A pool robot's glossy upper shell gets a coloured accent on its left front corner.

- Cover a band that climbs the corner from the shell's lower edge, then runs back along the roof's edge to about 190 mm behind the front axle. Follow the shell's outside surface, which is supplied.
- The shell is 3 mm thick. It has three windows, each 7.6 mm wide. Centres behind and above the front axle: 22 / 96.4 and 122 / 160.4 mm, both 2.7 mm high; 34 / 132 mm, 2.0 mm high.
- It goes on from outside, by hand, without tools, glue or screws, and must not work loose.
- No working load, only knocks in handling.
- Sun and chlorinated water for years; the colour must last.
- 60,000 a year.

The piece is a skin that must keep its colour and hold itself on. I mould it in ASA, coloured through, because ASA stands sun well. It is 2 mm thick and follows the shell at a gap of 0.15 mm, so small errors in either surface don't make it rock.

The two tall windows take hooks, 7 mm wide and 1.8 mm thick, with a barb of 0.7 mm pointing down. Hook and barb are 2.5 mm high together and pass a 2.7 mm window. The trim goes in high and drops 0.7 mm, and the barbs then lie behind the shell's wall. The 2.0 mm window takes a plain peg of 7 x 1.8 mm. It rides on the shell while the trim bows out a little, and springs in once the trim has dropped. With 0.1 mm above and below, it stops the trim from rising off its hooks. All three tabs thicken toward their roots, which gives them draft. The barbs are undercuts all the same, so the mould needs a lifter under each hook, which moves down by more than 0.7 mm as the trim is pushed off.

CAD program (CadQuery, mm):

```python
"""Left trim. x points to the robot's left from its middle, y to its tail, z up from the floor; the front axle lies at y = 8, z = 72."""

import math
import cadquery as cq

SHELL_WALL = 3
FINE_DRAFT = 0.6  # of the tabs
SIDES = (1, -1)
SHELL_ROWS = [
    [(0, -41, 78), (60, -39, 78), (110, -33, 78), (135, -24, 78), (153, -4, 78), (167, 42, 78), (171, 130, 78), (169, 228, 78), (164, 295, 78), (138, 338, 78), (80, 352, 78), (0, 355, 78)],
    [(0, -32, 148), (60, -30, 148), (110, -23, 148), (134, -14, 148), (151, 4, 148), (163, 46, 148), (166, 130, 148), (164, 226, 148), (157, 290, 148), (132, 329, 148), (77, 342, 148), (0, 345, 148)],
    [(0, -16, 194), (60, -14, 194), (106, -7, 194), (126, 3, 194), (141, 22, 194), (153, 58, 194), (157, 134, 196), (153, 222, 198), (144, 283, 196), (119, 319, 194), (71, 332, 194), (0, 335, 194)],
    [(0, -1, 214), (60, 0, 214), (103, 5, 214), (121, 14, 214), (133, 34, 215), (144, 67, 218), (147, 137, 222), (142, 217, 225), (132, 277, 222), (110, 311, 217), (66, 325, 214), (0, 328, 214)],
    [(0, 18, 226), (60, 18, 226), (100, 20, 226), (115, 25, 227), (124, 46, 231), (128, 80, 235), (129, 140, 241), (129, 212, 244), (123, 271, 239), (103, 305, 233), (63, 320, 229), (0, 323, 228)],
    [(0, 58, 268), (48, 58, 268), (76, 60, 268), (86, 64, 268), (92, 76, 268), (95, 100, 268), (101, 146, 268), (108, 206, 268), (104, 258, 268), (84, 288, 268), (52, 301, 268), (0, 305, 268)],
]
SKIN_SECTIONS = 10
ROOF = [(-70, 196), (5, 220), (45, 231), (79, 235), (150, 241.5), (205, 243.5), (250, 241), (290, 234), (325, 226), (380, 211)]
HEM = [(-70, 90), (-25, 90, 6), (-14, 122, 30), (12, 151, 34), (178, 120, 60), (290, 157, 60), (380, 160)]
TRIM_T, TRIM_GAP = 2, 0.15
TRIM_REAR = [(22, 130), (26, 150), (59, 216, 6), (196, 233, 3), (210, 250)]
TRIM_FRONT = [(110, 80), (114, 150), (119, 195), (123, 224), (126, 236), (127.5, 260)]
TRIM_TABS, TRIM_PEG, TAB, BARB = [(30, 168), (130, 232)], (42, 204), (7, 1.8), 0.7
REACH = 300  # of the side view cutters, out from the middle


def both_sides(half):
    return [*half, *[(-c[0], *c[1:]) for c in reversed(half) if c[0]]]


def running(points):
    """The length run along points up to each of them."""
    lengths = [0.0]
    for a, b in zip(points, points[1:]):
        lengths.append(lengths[-1] + (b - a).Length)
    return lengths


def side_prism(corners):
    """A side view of corners (y, z) or (y, z, radius), drawn out to the left."""
    body = cq.Workplane("YZ").polyline([c[:2] for c in corners]).close().extrude(REACH)
    for y, z, r in [c for c in corners if len(c) == 3]:
        body = body.edges(cq.selectors.NearestToPointSelector((REACH / 2, y, z))).fillet(r)
    return body


def flared(start, y, z, w, h):
    """A bar from x = start out to 190 that widens on the way by FINE_DRAFT."""
    length = 190 - start
    grow = 2 * length * math.tan(math.radians(FINE_DRAFT))
    return (
        cq.Workplane("YZ", origin=(start, y, z))
        .rect(w, h)
        .workplane(offset=length)
        .rect(w + grow, h + grow)
        .loft(ruled=True)
    )


# The smooth body that shell and trims are cut from
shell_rows = [[cq.Vector(*p) for p in both_sides(row)] for row in SHELL_ROWS]
around = running([*shell_rows[2], shell_rows[2][0]])
upward = running([row[6] for row in shell_rows])
ribs = [cq.Edge.makeSpline(list(rib), parameters=upward) for rib in zip(*shell_rows)]
skin_rows = [
    [rib.positionAt(upward[-1] * k / SKIN_SECTIONS, mode="parameter") for rib in ribs]
    for k in range(SKIN_SECTIONS + 1)
]


def loft_rows(rows):
    return cq.Solid.makeLoft(
        [cq.Wire.assembleEdges([cq.Edge.makeSpline(row, periodic=True, parameters=around)]) for row in rows]
    )


outside = max(loft_rows(skin_rows).Faces(), key=lambda f: f.Area())


def skin(depth):
    """The smooth body, depth under the shell's outside."""
    rows = [[p - outside.normalAt(p) * depth for p in row] for row in skin_rows]
    for k, way in ((0, 1), (-1, -1)):
        rows[k] = [cq.Vector(p.x, p.y, SHELL_ROWS[k][0][2] - way * depth) for p in rows[k]]
    return loft_rows(rows)


shell_inside = skin(SHELL_WALL)
trim_inside = skin(-TRIM_GAP)
trim_middle = skin(-TRIM_GAP - TRIM_T / 2)
trim_outside = skin(-TRIM_GAP - TRIM_T)


def inside_x(y, z):
    """How far out the inside of the shell lies at (y, z)."""
    ray = cq.Edge.makeLine(cq.Vector(0, y, z), cq.Vector(REACH, y, z))
    return max(v.X for v in ray.intersect(shell_inside).Vertices())


def tab_catch(y, z):
    """How far out the barb of a trim's tab bears on the inside of the shell."""
    return min(inside_x(y + s * TAB[0] / 2, z - TAB[1] / 2 - drop) for s in SIDES for drop in (0, BARB)) - 0.05


front = (
    cq.Workplane("XZ", origin=(0, 260, 0))
    .polyline([*TRIM_FRONT, (200, 260), (200, 80)])
    .close()
    .extrude(340)
)
rear = side_prism([*TRIM_REAR, (-70, 250), (-70, 80), (22, 80)])
roof_line = [(y, z + 1) for y, z in ROOF]
roof = (
    cq.Workplane("YZ")
    .moveTo(*roof_line[0])
    .spline(roof_line[1:], includeCurrent=True)
    .lineTo(ROOF[-1][0], -100)
    .lineTo(ROOF[0][0], -100)
    .close()
    .extrude(REACH)
)
hem = side_prism([*HEM, (HEM[-1][0], -100), (HEM[0][0], -100)])

trim = (
    cq.Workplane(obj=trim_outside)
    .intersect(front)
    .intersect(rear)
    .intersect(roof)
    .cut(hem)
    .cut(trim_inside)
)

for y, z in TRIM_TABS:
    catch, low, high = tab_catch(y, z), z - TAB[1] / 2, z + TAB[1] / 2
    hook = (
        cq.Workplane("XZ", origin=(0, y + TAB[0], 0))
        .polyline([(190, high + 1), (catch - 3, high + 1), (catch - 3, low + 0.6), (catch - 0.6, low - BARB), (catch, low - BARB), (catch, low), (190, low)])
        .close()
        .extrude(2 * TAB[0])
    )
    taper = flared(catch - 4, y, (low - 2 + high) / 2, TAB[0], TAB[1] + 2)
    trim = trim.union(hook.intersect(taper).intersect(trim_middle))

peg = flared(inside_x(*TRIM_PEG) - 1, *TRIM_PEG, *TAB)
trim = trim.union(peg.intersect(trim_middle))

result = trim
```
